A submersible pump sits in a steel housing on the inner wall of a parts washer's tub, and this cover closes the housing's open side, guards the impeller and lets only filtered cleaner in. Measured from the housing's lower end and its rim, the housing is 140 mm wide and 230 mm high outside with 25 mm corners, has an M4 thread halfway up each long side 7 mm behind the rim, carries a hose bracket on one of those sides from 15 mm behind the rim, and holds the pump's intake 42 mm up; a foam pad of 86 x 62 mm lies on the cover with its centre 53 mm up, under a filter cover with holes 53 mm to each side. Only 41 mm of cleaner above the pad's centre, 0.4 kPa, pushes in about 3 litres a minute, and 10,000 covers are needed a year.

With only 0.4 kPa to push the cleaner in, the openings must be large and all of them must lie behind the pad. The cover has 35 holes of 8 mm, 1,760 mm² together, so 3 litres a minute pass at about 28 mm/s. They sit low, under the pad and in front of the intake.

A leak round the rim would let grit past the filter. The cover slips over the housing with 0.6 mm of play, and round a 700 mm rim that gap would be some 420 mm². So the housing's rim seats in the cover's 3 mm inner corner radius, which closes the gap without a gasket.

The skirt is 16 mm deep overall. It takes the two side screws in 4.5 mm holes and ends 1.4 mm short of the hose bracket. The screws need a tool, which keeps fingers from the impeller.

It is drawn from 1.21 mm DC01 and powder coated. Two 4 mm holes beside the sieve take pressed-in studs for the filter cover and are masked.

CAD program (build123d, mm):

```python
"""Housing cover, lying on its outer face. The origin is on that face at the sieve's centre, 53 mm above the housing's
lower end; y runs up the housing and z toward it.
HOUSING_Y and FILTER_Y count from a level 187 mm above the housing's lower end; HOUSING_H, COVER_SCREW_Z and COVER_Z
count from the housing's back, 75 mm behind its rim."""

from math import sqrt
from build123d import *

SHEET = 1.21
THICK = 1.9
DRAW_R = 3
M4_HOLE = 4.5
STUD_HOLE = 4
HOUSING_W = 140
HOUSING_L = 230
HOUSING_H = 75
HOUSING_R = 25
HOUSING_Y = -72
COVER_H, COVER_PLAY, COVER_SCREW_Z = 16, 0.6, 68
COVER_Z = HOUSING_H + SHEET + DRAW_R - sqrt(DRAW_R ** 2 - (DRAW_R - COVER_PLAY) ** 2)  # the rim seats in the cover's corner
FILTER_W = 88
FILTER_Y = -134
FILTER_STUDS = [(side * (FILTER_W / 2 + 9), 0) for side in (-1, 1)]
SIEVE_D, SIEVE = 8, [p.position for p in GridLocations(11, 11, 7, 5)]
FLIP = Rot(0, 180, 0)


def pad(length, width, corner, z, height, taper=0, radius=0):
    """A round-cornered block that rises (or hangs) from z and narrows, with its far edge rounded."""
    with BuildPart() as block:
        with BuildSketch(Plane((0, 0, z), (1, 0, 0), (0, 0, height))):
            RectangleRounded(length, width, corner)
        extrude(amount=abs(height), taper=taper)
        if radius:
            fillet(block.edges().group_by(Axis.Z)[-1 if height > 0 else 0], radius)
    return block.part


def cup_form(length, width, corner, depth, radius, s):
    """What a plain drawn cup encloses, s inside its outer face."""
    return pad(length - 2 * s, width - 2 * s, corner - s, depth, s - depth, radius=radius - s)


def punch(places, d, reach=2 * THICK):
    """Round holes through one wall of the piece that is being built."""
    with Locations(*places):
        Cylinder(d / 2, 2 * reach, mode=Mode.SUBTRACT)


COVER_SCREWS = [Pos(side * HOUSING_W / 2, HOUSING_Y, COVER_SCREW_Z) * Rot(0, side * 90, 0) for side in (-1, 1)]
COVER_LAP = COVER_PLAY + SHEET


def cover_form(s):
    sizes = HOUSING_W + 2 * COVER_LAP, HOUSING_L + 2 * COVER_LAP, HOUSING_R + COVER_LAP
    return Pos(0, HOUSING_Y - FILTER_Y) * cup_form(*sizes, COVER_H, DRAW_R + SHEET, s)


COVER_AT = Pos(0, FILTER_Y, COVER_Z) * FLIP
COVER_HOLES = [COVER_AT.inverse() * screw for screw in COVER_SCREWS]

with BuildPart() as cover:
    add(cover_form(0))
    add(cover_form(SHEET), mode=Mode.SUBTRACT)
    punch(SIEVE, SIEVE_D)
    punch(FILTER_STUDS, STUD_HOLE)
    punch(COVER_HOLES, M4_HOLE)

result = cover.part
```
